The foot of a bench arbor press is an upturned steel channel with a slot in the front of its deck, so that work can slide in with its shaft hanging down. This part closes the front end on the operator's left of that slot. Measured from the centre line, the slot's edge is at 20 mm and the channel's outside at 66 mm. The channel is 52 mm high, 4.76 mm thick, and has an outer shoulder radius of 9.76 mm. Behind the slot's edge a lining wall, 6.35 mm thick, butts against the part. The ram presses on the deck with 9.81 kN about 26 mm behind it, shared by both sides of the slot. Shafts and hands brush past. Make 1,500 a year, with all outside seams ground flush.

Welded across the channel's end, this plate ties the slot's lining wall to the outer skirt, so the deck's front corner isn't left as a free flap beside the load. It is 46 mm wide and 52 mm high, and it follows the channel's shoulder.

I cut it by laser from 9.53 mm S235. The thickness lets the outer side and top be rounded to 6 mm for the hands and still leaves 3.5 mm of straight edge at the ground seam. The edge along the slot gets only a 2 mm round: enough to take off the sharp corner where shafts slide in, while most of the thickness stays flat beside the lining wall.

CAD program (OpenSCAD, mm):

```openscad
// Left toe, lying on its back: x = 0 is the slot's centre line, y points up in the press and z towards the operator.

$fn = 96;

SHEET = 4.76;
PLATE = 9.53;
BASE_W = 132;
BASE_H = 52;
BEND_R = 5;  // the tightest bend that this sheet takes
SHOULDER_R = BEND_R + SHEET;
END_R = 6;
TOE_R = 2;
SLOT_W = 40;

side = -1;
eps = 0.01;

// Half a disc with a rounded upper rim, flat towards -y.
module shoulder() {
    rotate_extrude(angle = 180)
        hull() {
            square([SHOULDER_R, PLATE - END_R]);
            square([SHOULDER_R - END_R, PLATE]);
            translate([SHOULDER_R - END_R, PLATE - END_R])
                intersection() {
                    circle(END_R);
                    square(END_R);
                }
        }
}

// A rectangle with round shoulders, its upper rim rounded except at the foot.
module end_plate() {
    hull()
        for (x = [-1, 1] * (BASE_W / 2 - SHOULDER_R), y = [0, BASE_H - SHOULDER_R])
            translate([x, y, 0])
                shoulder();
}

// Section of the toe in x and z, rounded at the upper edge along the slot.
module toe_section() {
    polygon(concat(
        [[side * SLOT_W / 2, -eps]],
        [for (i = [0 : $fn / 4])
            let (a = i * 360 / $fn)
            [side * (SLOT_W / 2 + TOE_R * (1 - cos(a))),
             PLATE - TOE_R + TOE_R * sin(a)]],
        [[side * (SLOT_W / 2 + TOE_R), PLATE + eps],
         [side * BASE_W, PLATE + eps],
         [side * BASE_W, -eps]]
    ));
}

intersection() {
    end_plate();
    translate([0, BASE_H + eps, 0])
        rotate([90, 0, 0])
            linear_extrude(BASE_H + 2 * eps)
                toe_section();
}
```
